We need the piece that joins a gas pipe to the fitting that holds a measuring probe. Heights are from the pipe's axis.

- The pipe is 316L, 48.3 x 2.6 mm. Its top has a round opening 36 mm across, cut down to a height of 14 mm, which leaves a flat ledge up to 1.6 mm wide on each side.
- The fitting sits at 32 mm. It is 26.5 mm outside, with a locating spigot 20.5 mm across and 2 mm long pointing down. It will be welded on.
- The probe, 15 mm across, passes through the middle.

Gas inside reaches 40 bar and 100 °C. A push on the instrument above brings 55 Nm to the foot of your piece. Quantity: 3,000 a year.

The foot is the hard place: pressure and bending meet where branch and pipe join. A plain round boss would put the weld in that corner. This one carries its own patch of pipe wall, 35.6 mm across and 2.6 mm thick, with a 4 mm blend up to the boss. The blend ends inside the patch, so the weld is a butt joint between equal walls.

That shape is slow to mill and easy to mould in wax, so it is investment cast, in 316L like the pipe.

The patch has 0.2 mm of gap all round in the opening, and its flat underside stands on the two ledges, which sets the height before welding. The boss is 26.5 mm outside to match the fitting. Its 21 mm bore takes the spigot with 0.25 mm a side and leaves a 2.75 mm wall: 55 Nm / 1,106 mm³ = 50 MPa.

The model, in CadQuery:

```python
"""Branch boss. A blended saddle, let into the tube's wall and butt welded."""

import cadquery as cq

PIPE_D = 48.3
PIPE_WALL = 2.6
BORE = PIPE_D - 2 * PIPE_WALL
BOSS_D, BOSS_TOP, BOSS_BLEND, SADDLE_D, SADDLE_GAP = 26.5, 32, 4, 36, 0.2
BOSS_BORE, LEDGE_AT = 21, 14  # the saddle stands on two ledges in the tube's wall

across = cq.Workplane("YZ", origin=(-SADDLE_D, 0, 0))

boss = (
    across.circle(PIPE_D / 2)
    .extrude(2 * SADDLE_D)
    .union(cq.Workplane("XY").circle(BOSS_D / 2).extrude(BOSS_TOP))
    .edges("(not %CIRCLE) and (not %LINE)")
    .fillet(BOSS_BLEND)
)
saddle = (
    cq.Workplane("XY", origin=(0, 0, LEDGE_AT))
    .circle(SADDLE_D / 2 - SADDLE_GAP)
    .extrude(BOSS_TOP)
)
boss = (
    boss.intersect(saddle)
    .cut(across.circle(BORE / 2).extrude(2 * SADDLE_D))
    .cut(cq.Workplane("XY").circle(BOSS_BORE / 2).extrude(2 * BOSS_TOP))
)

result = boss
```
